- Turns the drive of a toy lift through a right angle and passes it on to a spur wheel.
- Datum: z along a fixed 2 mm steel pin on which the gear runs free.
- It rests on a 4.4 diameter boss at z = 3.95; another gear's face is at z = 12.9.
- Input: acetal pinion, 9 teeth, module 0.5, 20 degrees, shifted out by 0.3 module, topped to 5.6 outside. Its axis crosses the pin at z = 9.2; its teeth reach from 4.6 to 9.6 mm from the pin. Required reduction 30:9.
- Output: acetal wheel, 37 teeth, module 0.5, shifted in by 0.3 module, 11.4 from the pin, z = 8.4 to 10.6. Required reduction 37:9.
- On the wheel's axis stand a 5.2 post and, up to z = 3.8, an 11.6 flange.
- 2,400 rpm; up to 5.4 mN m.
- 20,000 a year, greased.

Two meshes on one free-running piece: I mould a face gear and a spur pinion together in PA6, because both partners are acetal and unlike plastics wear less on each other.

The crown has 30 teeth between radii 7.35 and 8.35. Outside, that leaves 0.45 to the post on the next axis. The band is only 1 mm wide, but the load is light: 5.4 mN m / 7.85 mm = 0.7 N. The right gap shape changes with radius, so each gap is blended through three sections, each the rack that rolls on the input pinion at that radius.

The spur pinion has 9 teeth, shifted out by 0.3 module to match the wheel. It rises to z = 12.7, which leaves 0.2 to the next gear. Its tooth load is 5.4 / 2.25 = 2.4 N.

The disc behind the crown teeth is 1.3 thick and clears the flange by 1.1. A small hub carries the thrust onto the boss. The bore is 2.15. Both sets of teeth face the same way and come out of one mould half.

CAD program (CadQuery, mm):

```python
"""Crown gear."""

from math import acos, cos, pi, radians, sin, tan
import cadquery as cq

LEAD_IN = 0.3
PRESSURE_ANGLE = 20
GEAR_MODULE, GEAR_BACKLASH, GEAR_SHIFT = 0.5, 0.1, 0.3
MOTOR_TEETH, CROWN_TEETH = 9, 30
STAGES = ((9, 37), (11, 35), (10, 36))  # pinion and wheel: crown to second, second to third, third to output
GEAR_PIN_D = 2
GEAR_PIN_BOSS = 4.4
GEAR_PLAY = 0.15
END_PLAY = 0.2
CROWN_Z, CROWN_BACK, CROWN_ROOT, CROWN_TIP = 4, 4.9, 6.2, 7.3
CROWN_IN, CROWN_OUT = 7.35, 8.35
THIRD_Z = 12.9
MOTOR_Z = 9.2


def turned(*profile):
    """A solid of revolution about Z through points (radius, z), closed along the axis."""
    points = [(0, profile[0][1]), *profile, (0, profile[-1][1])]
    return cq.Workplane("XZ").polyline(points).close().revolve(360, (0, 0, 0), (0, 1, 0))


def gear(module, teeth, backlash, shift=0.0, addendum=1.0):
    """Involute outline of a pinion with a tooth on +X."""
    angle, r = radians(PRESSURE_ANGLE), module * teeth / 2
    base, root, top = r * cos(angle), r + module * (shift - 1.25), r + module * (shift + addendum)
    middle = (base + top) / 2

    def polar(radius, turn):
        return radius * cos(turn), radius * sin(turn)

    def flank(radius, side, turn):
        here = acos(min(base / radius, 1))
        half = (module * (pi / 2 + 2 * shift * tan(angle)) - backlash / 2) / (2 * r) + tan(angle) - angle - tan(here) + here
        return polar(radius, turn + side * half)

    pitch = 2 * pi / teeth
    outline = cq.Workplane("XY").moveTo(*flank(root, -1, 0))
    for i in range(teeth):
        turn = i * pitch
        outline = (
            outline.lineTo(*flank(base, -1, turn))
            .threePointArc(flank(middle, -1, turn), flank(top, -1, turn))
            .threePointArc(polar(top, turn), flank(top, 1, turn))
            .threePointArc(flank(middle, 1, turn), flank(base, 1, turn))
            .lineTo(*flank(root, 1, turn))
            .threePointArc(polar(root, turn + pitch / 2), flank(root, -1, turn + pitch))
        )
    return outline.close()


def upper_gear(teeth, z0, z1):
    """Pinion on the gear pin, shifted out and topped, with a gap toward the output axis."""
    return (
        gear(GEAR_MODULE, teeth, GEAR_BACKLASH, GEAR_SHIFT, 0.8)
        .extrude(z1 - z0)
        .rotate((0, 0, 0), (0, 0, 1), 180 / teeth - 90)
        .translate((0, 0, z0))
    )


def bore(d, z0, z1):
    """A through hole with a lead-in at z0 and at z1."""
    lead = min(LEAD_IN, d / 10)
    return turned((d / 2 + lead, z0), (d / 2, z0 + lead), (d / 2, z1 - lead), (d / 2 + lead, z1))


def crown_gap():
    """One gap of the face gear, on +Y. At each radius it is the rack that rolls on the motor pinion there."""
    angle, r = radians(PRESSURE_ANGLE), GEAR_MODULE * MOTOR_TEETH / 2
    sections = []
    for radius in (CROWN_IN - 0.1, (CROWN_IN + CROWN_OUT) / 2, CROWN_OUT + 0.1):
        rolling = radius * MOTOR_TEETH / CROWN_TEETH
        here = acos(r * cos(angle) / rolling)
        half = rolling * (GEAR_MODULE * (pi / 2 + 2 * GEAR_SHIFT * tan(angle)) / (2 * r) + tan(angle) - angle - tan(here) + here) + GEAR_BACKLASH / 2
        widths = [(half + (z - MOTOR_Z + rolling) * tan(here), z) for z in (CROWN_ROOT, CROWN_TIP)]
        points = [*widths, *((-x, z) for x, z in widths[::-1])]
        sections.append(cq.Wire.makePolygon([cq.Vector(x, radius, z) for x, z in points], close=True))
    return cq.Workplane(obj=cq.Solid.makeLoft(sections))


crown = turned(
    (GEAR_PIN_BOSS / 2, CROWN_Z),
    (GEAR_PIN_BOSS / 2, CROWN_BACK),
    (CROWN_OUT, CROWN_BACK),
    (CROWN_OUT, CROWN_TIP),
    (CROWN_IN, CROWN_TIP),
    (CROWN_IN, CROWN_ROOT),
)
gap = crown_gap()
for i in range(CROWN_TEETH):
    crown = crown.cut(gap.rotate((0, 0, 0), (0, 0, 1), 360 * i / CROWN_TEETH))
crown = crown.union(upper_gear(STAGES[0][0], CROWN_ROOT, THIRD_Z - END_PLAY))
crown = crown.cut(bore(GEAR_PIN_D + GEAR_PLAY, CROWN_Z, THIRD_Z - END_PLAY))

result = crown
```
